Six insulators per switch, 4,800 a year, carry a 24 mm copper rod through the earthed wall of an SF6 tank, holding it central and gas-tight at 85 kV impulse and -40 to 50 °C. Measured outward from the machined seat on the wall, the rod has round grooves 1.5 mm deep at -1, 11 and 23 mm, flats 20 mm across at 125 mm, and a terminal shoulder at 233 mm; some rods end at -40 mm, and nuts and bolts turn on them with up to 45 N m. The seat is 152 x 140 mm, 5 mm thick and bored 84 mm, with four M10 studs on 124 x 114 mm, 11.5 mm across at the weld collars on their feet, that clamp with 28 kN; a rubber gasket of 99 x 113 x 4 mm seals on it, earthed clamp plates bored 100 mm reach out to 23 mm, and a 4 mm silicone skin covers all that reaches beyond the plates.

Filled epoxy, gelled under pressure round the rod, insulates, seals and holds it in one step. It fills the rod's grooves, which lock it lengthwise, and its flats, which resist the 45 N m.

An 83.6 mm spigot centres the core within 0.2 mm in the seat. The stud holes are 13 mm, so the studs cannot fight the spigot. From rod to seat there are 30 mm, or 85 / 30 = 2.8 kV/mm on average. Inside the tank the spigot tapers to 42 mm and ends 37 mm behind the seat, which lengthens the surface between rod and wall.

The flange is 150 x 138 x 16 mm. Its gasket groove is 3.2 mm deep: the rubber is squeezed by a fifth, and the clamping force then goes from resin to steel. The groove is 11 mm wide for a 7 mm gasket, so the rubber can bulge.

An 86 mm neck keeps the earthed plates away from the rod. Beyond it the core is 40 mm across, and 31 mm at its end.

The part in CadQuery (millimetres):

```python
"""Bushing core. z runs outward from its face on the seat; values ending in _X are measured from the tank's middle plane, 190 further in."""

import cadquery as cq

TANK_W = 370
WALL = 4
SIDE_X = TANK_W / 2
SEAT_BORE = 84
CORE_PLAY = 0.4
SEAT_T = 5
STUD_PITCH = (124, 114)
FLANGE_W = 150
FLANGE_H = 138
FLANGE_T = 16
FLANGE_R = 10
FLANGE_HOLE_D = 13
GASKET_ID = 99
GASKET_OD = 113
GASKET_GROOVE = 3.2
FLANGE_X = SIDE_X + SEAT_T
NECK_X = FLANGE_X + FLANGE_T
SHED_X = 229
SHED_RIM = 5
SHED_ROOT = 14
NECK_D = 94
ROOT_D, RUBBER_T = 48, 4  # the rubber's diameter between its sheds, and its thickness over the core
NOSE_X = 422
NOSE_D = 39
CONDUCTOR_D = 24
INNER_X = 150
KEY_GROOVE_X = (189, 201, 213)
KEY_GROOVE_R = 3
KEY_GROOVE_D = 21
KEY_FLATS, KEY_FLATS_X, KEY_FLATS_L = 20, 315, 30  # they keep the conductor from turning in the resin


def round_piece(corners):
    """A round piece from its half section, through corners (radius, z) or (radius, z, fillet)."""
    piece = (
        cq.Workplane("XZ")
        .polyline([c[:2] for c in corners])
        .close()
        .revolve(360, (0, 0, 0), (0, 1, 0))
    )
    for a, b, radius in (c for c in corners if len(c) == 3):
        piece = (
            piece.edges("%CIRCLE")
            .filter(lambda e: abs(e.radius() - a) < 0.01 and abs(e.Center().z - b) < 0.01)
            .fillet(radius)
        )
    return piece


def key_grooves():
    """The round grooves by which the conductor is held lengthwise and sealed in the resin."""
    return (
        cq.Workplane("XZ")
        .pushPoints([(KEY_GROOVE_D / 2 + KEY_GROOVE_R, x - FLANGE_X) for x in KEY_GROOVE_X])
        .circle(KEY_GROOVE_R)
        .revolve(360, (0, 0, 0), (0, 1, 0))
    )


def key_flats():
    """The two segments that are milled off the conductor, and filled by the resin."""
    return (
        cq.Workplane("XY")
        .cylinder(KEY_FLATS_L, CONDUCTOR_D / 2)
        .cut(cq.Workplane("XY").box(KEY_FLATS, CONDUCTOR_D + 1, KEY_FLATS_L))
        .translate((0, 0, KEY_FLATS_X - FLANGE_X))
    )


def core_skin():
    """The core's surface under the rubber."""
    neck, root, nose, t = NECK_D / 2, ROOT_D / 2, NOSE_D / 2, RUBBER_T
    return [(neck - t, NECK_X), (neck - t, SHED_X + SHED_RIM / 2 - t, 3), (root - t, SHED_X + SHED_ROOT / 2 - t, 5),
            (root - t, NOSE_X - 22), (nose - t, NOSE_X - 12), (nose - t, NOSE_X)]


def from_flange(corners):
    return round_piece([(r, x - FLANGE_X, *radius) for r, x, *radius in corners])


def core_flange():
    return (
        cq.Workplane("XY")
        .rect(FLANGE_W, FLANGE_H)
        .extrude(FLANGE_T)
        .edges("|Z")
        .fillet(FLANGE_R)
        .faces("|Z")
        .edges()
        .fillet(1)
        .faces(">Z")
        .workplane(origin=(0, 0, FLANGE_T))
        .rarray(*STUD_PITCH, 2, 2)
        .hole(FLANGE_HOLE_D)
    )


r, spigot = CONDUCTOR_D / 2, (SEAT_BORE - CORE_PLAY) / 2
body = from_flange([(0, INNER_X + 3), (r + 9, INNER_X + 3, 4), (spigot, SIDE_X - WALL - 3, 6), (spigot, NECK_X), *core_skin(), (0, NOSE_X)])
bore = cq.Workplane("XY", origin=(0, 0, INNER_X - FLANGE_X)).circle(r).extrude(NOSE_X - INNER_X + 1)
gasket_groove = cq.Workplane("XY").circle(GASKET_OD / 2).circle((GASKET_ID - 8) / 2).extrude(GASKET_GROOVE)

result = (
    core_flange()
    .union(body)
    .cut(bore)
    .union(key_grooves())
    .union(key_flats())
    .cut(gasket_groove)
)
```
